We need the pin on which a manipulator's outer arm turns. Datum is the underside of the lower fork plate; heights count upward. The lower plate is 20 thick, bored 40.05, with two M6 threads from below, 29 to either side of the axis. Two taper roller bearings of 40 bore have their inner rings' outer faces at 32 and 108. They must slide on, since a lock nut sets their preload. Rings and a sleeve fill the rest up to that M40 x 1.5 nut, which sits from 143 to 155. The upper plate, at 121 to 141, holds the sleeve sideways. A cover closes at 159. Below the datum, 50 mm are free above the floor with the arm at its lowest; the lift can raise it by 1,500, which makes room to put the pin in.

The arm puts a moment of 1.6 kN m across the two plates, and 2.8 in a fault. The pin goes in from below and mustn't turn. Forty a year, indoors.

The plates' middles lie 121 apart, so the moment becomes 1.6 / 0.121 = 13 kN at each. At the lower bearing, about 26 mm from the plate's middle, that bends the pin with 0.35 kN m. A 40 mm shank with a 25 bore has 5,300 mm³: 65 MPa in use, and about 115 in a fault. Hardened and tempered 42CrMo4 has ample margin, and its ground surface suits rings that slide.

The shank is 39.98, for 0.02 of play in the bearings, and 157 long, which passes the nut and stays 2 below the cover. The nut's thread is cut on its top end and drawn as plain shank. The bore saves 0.7 kg.

Below, a head of 72 x 24 seats on the plate. Two M6 screws through it stop the pin turning while the nut is tightened; their heads sink into 7 mm recesses. All of it is turned from bar, and the head is then drilled.

The model, in build123d:

```python
"""Elbow pin."""

import math
from collections import namedtuple
from build123d import *

Taper = namedtuple("Taper", "name bore od t b cw corner roller race angle grams")  # ISO 355; race is the small end of the cup's raceway
SHOULDER_BEARING = Taper(32013, 65, 100, 23, 23, 17.5, 1.5, 8, 85.7, 17, (215, 415))
ELBOW_BEARING = Taper(30208, 40, 80, 19.75, 18, 16, 1.5, 9.5, 65.7, 14, (139, 281))
WRIST_BEARING = Taper(32007, 35, 62, 18, 18, 14, 1, 6.5, 51.3, 16.8, (75, 150))
LEAD_IN = 1
CONE_PLAY = 0.02
ELBOW_BORE = 25
FORK_Z = 82
FORK_T = 20
PIN_HEAD_D, PIN_HEAD_T, PIN_BOLT_R, PIN_TOP = 72, 24, 29, 219
UP = (0, 0, 1)
LOW = (Align.CENTER, Align.CENTER, Align.MIN)
CLEAR = {3: 3.4, 4: 4.5, 5: 5.5, 6: 6.6, 8: 9, 10: 11, 12: 13.5}
CAP_HEAD = {3: 5.5, 4: 7, 5: 8.5, 6: 10, 8: 13, 10: 16, 12: 18}
POINT = 0.3  # a drill's point, in diameters
Holes = namedtuple("Holes", "at way d depth pitch thread sink recess blind ream", defaults=(0, 0, 0, None, False, False))


def recessed(at, way, m, depth, deep):
    return Holes(at, way, CLEAR[m], depth, recess=(CAP_HEAD[m] + 1, deep))


def on(point, way=UP, across=None):
    """A place whose z axis points that way."""
    return Plane(origin=point, x_dir=across, z_dir=way).location


def drill(*tables):
    """Sinks the holes into the part that is being built."""
    for h in tables:
        with Locations(*[on(p, h.way) for p in h.at]):
            Cylinder(h.d / 2, h.depth, align=LOW, mode=Mode.SUBTRACT)
            if h.thread:
                Cylinder(h.thread[0] / 2, h.thread[1], align=LOW, mode=Mode.SUBTRACT)
            if h.sink:
                Cone(h.sink / 2, h.d / 2, (h.sink - h.d) / 2, align=LOW, mode=Mode.SUBTRACT)
            if h.recess:
                Cylinder(h.recess[0] / 2, h.recess[1], align=LOW, mode=Mode.SUBTRACT)
            if h.blind:
                with Locations((0, 0, h.depth)):
                    Cone(h.d / 2, 0, POINT * h.d, align=LOW, mode=Mode.SUBTRACT)


def section(profile):
    """The half section of a round piece, from (radius, height) corners."""
    with BuildSketch(Plane.XZ) as half:
        Polygon(*profile, align=None)
    return half.sketch


def broken(profile, *which, by=LEAD_IN):
    """The profile with a chamfer at the corners of those numbers."""
    out = []
    for k, p in enumerate(profile):
        for q in (profile[k - 1], profile[(k + 1) % len(profile)]) if k in which else (None,):
            out.append(tuple(a + (b - a) * by / math.dist(p, q) for a, b in zip(p, q)) if q else p)
    return out


def turned(profile, *holes):
    with BuildPart() as part:
        revolve(section(profile), Axis.Z)
        drill(*holes)
    return part.part


SHOULDER_SEAT, ELBOW_SEAT, WRIST_SEAT = ((b.bore - CONE_PLAY) / 2 for b in (SHOULDER_BEARING, ELBOW_BEARING, WRIST_BEARING))
PIN_BOLTS = [(0, -PIN_BOLT_R, 0), (0, PIN_BOLT_R, 0)]
PIN_Z = FORK_Z - FORK_T
ELBOW_PIN = broken([(ELBOW_BORE / 2, -PIN_HEAD_T), (PIN_HEAD_D / 2, -PIN_HEAD_T), (PIN_HEAD_D / 2, 0), (ELBOW_SEAT, 0), (ELBOW_SEAT, PIN_TOP - PIN_Z), (ELBOW_BORE / 2, PIN_TOP - PIN_Z)], 1, 2, 4, 5)
ELBOW_PIN_HOLES = [recessed([(x, y, -PIN_HEAD_T) for x, y, _ in PIN_BOLTS], UP, 6, PIN_HEAD_T, 7)]

result = turned(ELBOW_PIN, *ELBOW_PIN_HOLES)
```
